A robot's wrist must come off its forearm tube without disturbing the tube. Design the piece between them, 300 a year.

Distances run forward from the tube's end face:
- Tube: 60 mm outside, 41 mm pilot bore 6 mm deep, eight M5 threads on a 51 mm circle, and a 4 mm pin at 22.5 degrees on that circle.
- Wrist: its flange, 102 mm across, seats at 14 mm. It has a 69.96 mm spigot 2.7 mm long, six screw holes for M6 on an 88 mm circle (20, 90, 160, 200, 270 and 340 degrees), and a hole at 0 degrees on that circle for a 4 mm pin, which is pressed into this piece.
- The wrist's first bearing, 25 x 47 mm, is held back by its outer ring at 11 mm.
- A 26 mm shaft turns through the middle and ends at 9 mm. It needs catching when the wrist is off.
- A 4 mm setting pin passes at radius 47 mm, 180 degrees.
- Torque 127 N m, bending about 100 N m.

Two screw circles solve the access problem: the inner one holds this disc to the tube, the outer one holds the wrist to the disc. Both are worked from the front.

The disc is 102 mm across and 14 thick, turned from 6061-T6 to keep the arm's end light. A 40.96 mm spigot, 4 mm long, centres it in the tube, and a 70 mm recess, 3 mm deep, centres the wrist. The M5 heads sit in counterbores 5.5 mm deep in the recess floor. At 8 kN each, eight of them hold 8 x 8,000 x 0.12 x 0.0255 = 196 N m by friction, above the 127 needed. The M6 threads run through the full thickness, which suits aluminium.

The recess floor lies at 11 mm and stops the bearing's outer ring. A 34 mm relief, 2 mm deep, keeps it off the inner ring. The 27.5 mm bore clears the turning shaft by 0.75 mm all round and catches it when the wrist is off. Reamed holes take the two locating pins and the setting pin.

CAD program (build123d, mm):

```python
"""Wrist adapter. z runs forward from the elbow; the tube's end face lies at z = 574."""

import math
from typing import NamedTuple
from build123d import *

FOREARM = 700
SLIP = 0.04
PITCHES = {3: 0.5, 4: 0.7, 5: 0.8, 6: 1, 8: 1.25, 10: 1.5, 12: 1.75, 16: 2}
CLEAR = {3: 3.4, 4: 4.5, 5: 5.5, 6: 6.6, 8: 9, 10: 11, 16: 18}
DOWELS = {4: (12, 7), 8: (20, 13), 10: (24, 13)}  # length, and depth of the hole that it is pressed into
WRIST_PIN = 4
ROLL_SEAT = 12
ROLL_LONG = 34
HUB_THICK = 12
ROLL_TUBE_PILOT = 41
ROLL_TUBE_PCD = 51
BARREL_NOSE = 102
WRIST_REAR = -112
WRIST_PCD = 88
WRIST_PILOT = 70
ADAPTER = 14
WRIST_RECESS = 3
ROLL_ZERO = (-47, 0)


def on(way, x=0, y=0, z=0):
    """The plane through a point that looks along way."""
    normal = [float(way[0] + "1") * (way[1] == name) for name in "XYZ"]
    return Plane((x, y, z), x_dir=(0, 1, 0) if way[1] == "X" else (1, 0, 0), z_dir=normal)


def polar(r, angle, u=0, v=0):
    return u + r * math.cos(math.radians(angle)), v + r * math.sin(math.radians(angle))


def ring(pcd, count, first=0, u=0, v=0):
    return [polar(pcd / 2, first + 360 * k / count, u, v) for k in range(count)]


class Turned(NamedTuple):
    """Steps (diameter, up to z) from start on; (from diameter, to diameter, up to z) is a cone."""
    outside: list
    inside: list = ()
    start: float = 0
    edge: float = 0.4

    def rims(self):
        """Outside and inside as (r, z), both with z rising, and their edges broken."""
        def corners(steps):
            levels = [self.start, *(step[-1] for step in steps)]
            points = [p for step, z in zip(steps, levels) for p in ((step[0] / 2, z), (step[-2] / 2, step[-1]))]
            return [p for k, p in enumerate(points) if k == 0 or p != points[k - 1]]

        outer, inner = corners(self.outside), corners(self.inside or [(0, self.outside[-1][-1])])
        loop, broken = [Vector(p) for p in outer + inner[::-1]], []
        for before, p, after in zip(loop[-1:] + loop, loop, loop[1:] + loop[:1]):
            a, b = p - before, after - p
            size = min(self.edge, 0.45 * a.length, 0.45 * b.length) * (p.X > 0 and a.normalized().cross(b.normalized()).Z > 0.99)
            broken.append([p - a.normalized() * size, p + b.normalized() * size] if size else [p])
        flat = lambda groups: [(round(p.X, 4), round(p.Y, 4)) for group in groups for p in group]
        return flat(broken[:len(outer)]), flat(broken[len(outer):])[::-1]

    def spin(self, at=Plane.XY, mode=Mode.ADD):
        outer, inner = self.rims()
        with BuildSketch(Plane(at.origin, x_dir=at.x_dir, z_dir=-at.y_dir)) as half:
            Polygon(*outer, *inner[::-1], align=None)
        return revolve(half.sketch, Axis(at.origin, at.z_dir), mode=mode)


class Holes(NamedTuple):
    """A pattern of drilled, reamed or tapped holes; sink is a counterbore (diameter, depth)."""
    name: str
    at: Plane
    points: list
    d: float
    depth: float
    kind: str = "drill"
    through: bool = True
    sink: tuple = None

    def cut(self):
        with Locations(*self.places()):
            if self.sink:
                CounterBoreHole(self.d / 2, self.sink[0] / 2, self.sink[1], self.depth)
            else:
                Hole(self.d / 2, self.depth)
            if self.kind == "tap" and not self.through:
                Hole((self.d - PITCHES[self.d]) / 2, self.depth + 2 * PITCHES[self.d])
        if self.kind == "ream" and not self.through:
            self.point()

    def point(self):
        """The cone that the drill leaves."""
        with Locations(*self.places(-self.depth)):
            Cone(0, self.d / 2, 0.3 * self.d, align=(Align.CENTER, Align.CENTER, Align.MAX), mode=Mode.SUBTRACT)

    def places(self, lift=0):
        return [self.at.location * Pos(u, v, lift) for u, v in self.points]

    def seats(self):
        return self.places(-self.sink[1] if self.sink else 0)

    def threads(self):
        return [{"male": False, "d": self.d, "pitch": PITCHES[self.d], "from": list(a.position), "to": list(b.position)}
                for a, b in zip(self.places(), self.places(-self.depth))]


def tapped(name, at, points, size, depth, through=False):
    return Holes(name, at, points, size, depth, "tap", through)


def dowelled(at, points, d=4):
    return Holes("dowels", at, points, d, DOWELS[d][1], "ream", False)


def mated(dowels, at=None):
    """The holes for the same dowels in the piece that lies against them; at is its face, if it has another frame."""
    length, depth = DOWELS[dowels.d]
    return dowels._replace(at=at or dowels.at.reverse(), points=[(u, -v) for u, v in dowels.points], depth=length - depth + 2)


def zero_hole(at, point, d, depth, through=False):
    return Holes("hole for the zero pin", at, [point], d, depth, "ream", through)


def machine(*features):
    for feature in features:
        feature.cut()


def turned(shape, *features):
    with BuildPart() as piece:
        shape.spin()
        machine(*features)
    return piece.part


HUB_START = ROLL_SEAT + ROLL_LONG
TUBE_START = HUB_START + HUB_THICK
TUBE_END = FOREARM + WRIST_REAR - ADAPTER
ROLL_TUBE_THREADS = [tapped("screws", on(way, z=z), ring(ROLL_TUBE_PCD, 8), 5, 13) for way, z in (("-Z", TUBE_START), ("+Z", TUBE_END))]
ROLL_TUBE_DOWELS = [dowelled(threads.at, [polar(ROLL_TUBE_PCD / 2, 22.5)]) for threads in ROLL_TUBE_THREADS]
WRIST_START = TUBE_END + ADAPTER - WRIST_RECESS
WRIST_ADAPTER = Turned([(ROLL_TUBE_PILOT - SLIP, TUBE_END), (BARREL_NOSE, TUBE_END + ADAPTER)], [(27.5, WRIST_START - 2), (34, WRIST_START), (WRIST_PILOT, TUBE_END + ADAPTER)],
                       TUBE_END - 4, 0.5)  # its bore holds up the bend shaft while the wrist is off
ADAPTER_HOLES = Holes("tube screws", on("+Z", z=WRIST_START), ring(ROLL_TUBE_PCD, 8), CLEAR[5], ADAPTER - WRIST_RECESS, sink=(9, 5.5))
WRIST_POINTS = [point for first in (20, 90, 160) for point in ring(WRIST_PCD, 2, first)]  # three opposite pairs, as in the wrist's flange
ADAPTER_THREADS = tapped("wrist screws", on("+Z", z=TUBE_END + ADAPTER), WRIST_POINTS, 6, ADAPTER, True)
ADAPTER_DOWEL = dowelled(ADAPTER_THREADS.at, [(WRIST_PCD / 2, 0)])
ADAPTER_ZERO = zero_hole(ADAPTER_THREADS.at, ROLL_ZERO, WRIST_PIN, ADAPTER, True)

result = turned(WRIST_ADAPTER, ADAPTER_HOLES, ADAPTER_THREADS, ADAPTER_DOWEL, ADAPTER_ZERO, mated(ROLL_TUBE_DOWELS[1]))
```
